A robot wheel is made of two pressed steel plates, 1.2 mm thick, whose middle discs stand 23 mm apart. This part fills that gap, so that the wheel can be bolted tightly to its hub. Taking the wheel's axis as datum, each disc is flat to a radius of 26.8 mm and then bends away towards the other. Six 4.5 mm holes lie on a 46 mm circle: every second one takes an M4 wheel screw, tightened to about 4 kN, right through both discs; the other three are free for holding the part to the inner disc while the wheel is off. The hub's flange, 4 mm thick, lies against the inner disc and has a 7.5 mm hole right through it at each of these three, with room for an M4 cap screw's head. A 19.8 mm pilot on the hub reaches 0.8 mm into the gap. The joint passes 3.5 N m of drive torque and a tilting moment of about 13 N m at the hub, in dry rooms. With four to a robot, 4,000 are made a year.

Without something solid between them, the wheel screws would pull the thin discs together and lose their tension. A ring does the job: 6061-T6 tube, faced to 23 mm and drilled.

It is 54 mm outside and 38 mm inside, which puts the 46 mm bolt circle in the middle of an 8 mm wall and leaves 1.75 mm on either side of a 4.5 mm hole. The bore is well clear of the hub's pilot. Three screws at 4 kN press on roughly 990 mm², about 12 MPa, which aluminium bears easily. The outer edges have a 0.5 mm chamfer, so the ring rests on the discs' flat and not on their bend.

Three holes are plain, for the wheel screws. The three between them are tapped M4, 12 mm deep, from the inner face. Short screws there hold the ring to the inner disc, so it can't turn, and its holes stay in line when the wheel is taken off.

CAD program (FreeCAD, mm):

```python
"""Wheel spacer. It is screwed to the inner dish at z = 0, and the wheel's screws clamp through it"""

import math

import FreeCAD as App
import Part
from FreeCAD import Vector

M4_CLEAR = 4.5
STUD_D = 4
DISC_H = 11.5
WHEEL_BOLT_R = 23
SPACER_D, SPACER_BORE, SPACER_EDGE, SPACER_TAP = 54, 38, 0.5, 12  # the ring between the discs
M4_TAP_DRILL = 3.3
DISC_HOLES = [
    Vector(WHEEL_BOLT_R * math.cos(math.radians(a)), WHEEL_BOLT_R * math.sin(math.radians(a)), 0)
    for a in range(0, 360, 60)
]


def tube(d, bore, length, edge=0.0):
    part = Part.makeCylinder(d / 2, length)
    if edge:
        rims = [e for e in part.Edges if isinstance(e.Curve, Part.Circle)]
        part = part.makeChamfer(edge, rims)
    return part.cut(Part.makeCylinder(bore / 2, length))


WHEEL_BOLTS, SPACER_BOLTS = DISC_HOLES[1::2], DISC_HOLES[::2]

spacer = tube(SPACER_D, SPACER_BORE, 2 * DISC_H, SPACER_EDGE)
for p in WHEEL_BOLTS:
    spacer = spacer.cut(Part.makeCylinder(M4_CLEAR / 2, 2 * DISC_H, p))
for p in SPACER_BOLTS:
    spacer = spacer.cut(Part.makeCylinder(M4_TAP_DRILL / 2, 2 * DISC_H, p))
    spacer = spacer.cut(Part.makeCylinder(STUD_D / 2, SPACER_TAP, p))  # M4

result = spacer
Part.show(result)
```
